Eight vertical shafts in each vehicle, 480 a year, guide its two sprung drive wheels. Each stands on a 14.9 mm thick bracket seat, z 0, with a reamed 25 mm hole, and is held from below by an M12 screw. It slides in two greased, PTFE-lined bushes of 35 mm bore and 20 mm length, centred at z 41 and 145, with wiper seals outside them up to z 159.5. The shaft moves 10 mm down and 25 mm up from this position, and a steel hatch lies at z 200.6. The wheel's pull puts up to 1.3 kN sideways on each shaft, acting at floor level, 230 mm below the seat. Floor dust and damp get at the exposed length.

The pull bends the shaft most at the lower bush: 1.3 kN x 271 mm = 352 N m. On a 34.9 mm diameter that is 84 MPa, well within C45. The seat still sees 299 N m, so its M12 joint needs an early test.

The travel sets the length. At 173 mm above the seat, full diameter still reaches the upper wiper when the shaft is 10 mm down, and the top stays 2.6 mm below the hatch when it is 25 mm up. A slim 3 mm taper at the top leads it past the wipers.

At the foot, a spigot 24.95 mm in diameter and 12 mm long centres in the reamed hole, and the shoulder seats on the bracket. An M12 thread, 20 mm deep, takes the screw. The spigot is shorter than the bracket is thick, so the screw pulls on the shoulder.

The shaft is turned with stock, induction-hardened along its running length, ground, and hard-chromed against rust and grit.

The part in FreeCAD (millimetres):

```python
"""Guide shaft."""

import FreeCAD as App
import Part
from FreeCAD import Vector

PITCH = {3: 0.5, 4: 0.7, 5: 0.8, 6: 1, 8: 1.25, 10: 1.5, 12: 1.75, 16: 2, 20: 2.5}  # ISO 261 coarse
GUIDE_D, GUIDE_PLAY, GUIDE_L, GUIDE_THREAD = 35, 0.1, 173, (12, 20)  # the chrome leaves 0.08 of the play
SPIGOT_D, SPIGOT_PLAY, SPIGOT_L = 25, 0.05, 12
Z = Vector(0, 0, 1)


def toward(point, way):
    """A place at the point with its z axis along the way: a screw put there has its head on that side."""
    return App.Placement(point, App.Rotation(Z, way))


def tapped(size, depth):
    """A blind thread going down from z = 0, drilled three pitches deeper."""
    core, floor = round(size - PITCH[size] + 0.01, 1) / 2, depth + 3 * PITCH[size]
    thread = Part.makeCylinder(size / 2, depth, Vector(0, 0, -depth))
    drill = Part.makeCylinder(core, floor - depth, Vector(0, 0, -floor))
    tip = Part.makeCone(0, core, 0.6 * core, Vector(0, 0, -floor - 0.6 * core))
    return thread.multiFuse([drill, tip]).removeSplitter()


def make_guide_shaft():
    r, spigot = (GUIDE_D - GUIDE_PLAY) / 2, (SPIGOT_D - SPIGOT_PLAY) / 2
    shaft = Part.makeCone(spigot - 1, spigot, 1, Vector(0, 0, -SPIGOT_L)).multiFuse([
        Part.makeCylinder(spigot, SPIGOT_L - 1, Vector(0, 0, 1 - SPIGOT_L)),
        Part.makeCylinder(r, GUIDE_L - 3),
        Part.makeCone(r, r - 1.5, 3, Vector(0, 0, GUIDE_L - 3)),
    ]).removeSplitter()
    place = toward(Vector(0, 0, -SPIGOT_L), -Z)
    return shaft.cut(tapped(*GUIDE_THREAD).transformed(place.toMatrix()))


result = make_guide_shaft()
Part.show(result)
```
